A formed ABS cover of about 0.6 kg has to be held off a flat metal plate, and taken off again for service. Please design the spacers near its upper and lower edges: eight per robot, 1600 a year.

At each spot the cover's inside face slopes at 20°. Measured on the spacer's axis, it lies 39 mm from the plate. An M4 screw comes through the plate and stands 6 mm out of it. No screw head may show on the cover's outside. The cover's wall is only about 2 mm thick, and its shape varies a little from piece to piece. Temperatures run from -20 to 55 °C.

With no screw allowed through the cover, the spacer is bonded to it. I make it of ABS like the cover, so both take the same adhesive and grow alike with heat.

It is plain 14 mm rod, sawn square at the plate and at 20° at the other end, 39 mm long on its axis. The slanted end lies flat on the sloping wall and gives about 160 mm² of bond, ample for a 0.6 kg cover on several spacers. Bonding it while it is screwed to the plate lets the glue take up the cover's variation.

ABS threads would wear with repeated service. So the square end has a 5.6 mm hole, 10 mm deep before the drill's point, for an M4 insert 8 mm long, which takes the screw's full 6 mm. The usual M4 insert for plastics wants that size: a 5 mm hole would be about 0.6 mm too tight, and the insert would split the post or push up its plastic. If the insert's maker gives another size, drill to that. 4.2 mm of wall is left round the hole.

The model, in build123d:

```python
"""Short post."""

import math
from build123d import *

SIDE_Y = 116
SIDE_T = 2
WIDTH, COVER_DEPTH, FASCIA_T, FASCIA_TAPE = 362, 69.5, 1, 0.1
RIM_Y = WIDTH / 2 - FASCIA_T - FASCIA_TAPE - COVER_DEPTH
COVER_BAND = 160
COVER_SLOPE = 20
COVER_WALL = 2.05
POST_D = 14
POST_INSERT = (5.6, 8)  # the hole for an M4 insert for plastics, and the insert's length
SHORT_POSTS = [(x, z) for z in (137, -137) for x in (-120, 120)]
LEAD_IN = 0.4
Z = Vector(0, 0, 1)
UP = (Align.CENTER, Align.CENTER, Align.MIN)
CUT = Mode.SUBTRACT


def frame(point, way, x=None):
    """A place whose z points along way."""
    return Plane(Vector(point), x_dir=x, z_dir=way).location


def pins(points, way, d, length, mode=Mode.ADD):
    with Locations(*[frame(p, way) for p in points]):
        Cylinder(d / 2, length, align=UP, mode=mode)


def holes(points, way, d, depth, sink=None, counterbore=None):
    """Holes from the points along way; sink is a countersink's diameter, counterbore a (diameter, depth). A bearing's seat gets a lead-in."""
    pins(points, way, d, depth, CUT)
    if counterbore:
        pins(points, way, *counterbore, CUT)
        d, sink = counterbore[0], counterbore[0] + 2 * LEAD_IN if counterbore[0] > 20 and counterbore[1] > 2 else None
    if sink:
        with Locations(*[frame(p, way) for p in points]):
            Cone(sink / 2, d / 2, (sink - d) / 2, align=UP, mode=CUT)


def pointed_holes(points, way, d, depth):
    """Blind holes that end in the drill's point."""
    holes(points, way, d, depth)
    with Locations(*[frame(Vector(p) + way * depth, way) for p in points]):
        Cone(d / 2, 0, 0.3 * d, align=UP, mode=CUT)


def crown(y, under=0.0):
    """Depth of the cover's face at height y, or of the surface that lies a given thickness under it."""
    slope = math.radians(COVER_SLOPE)
    return min(COVER_DEPTH - under, COVER_DEPTH - (abs(y) - COVER_BAND / 2) * math.tan(slope) - under / math.cos(slope))


POST_FOOT = SIDE_Y + SIDE_T - RIM_Y


def post_length(height):
    return crown(height, COVER_WALL) - POST_FOOT


height = SHORT_POSTS[0][1]

length, slope = post_length(height), math.tan(math.radians(COVER_SLOPE))
with BuildPart() as post:
    Cylinder(POST_D / 2, length + POST_D, align=UP)
    split(bisect_by=Plane((0, 0, length), z_dir=(0, slope, 1)), keep=Keep.BOTTOM)
    pointed_holes([(0, 0, 0)], Z, POST_INSERT[0], POST_INSERT[1] + 2)

result = post.part
```
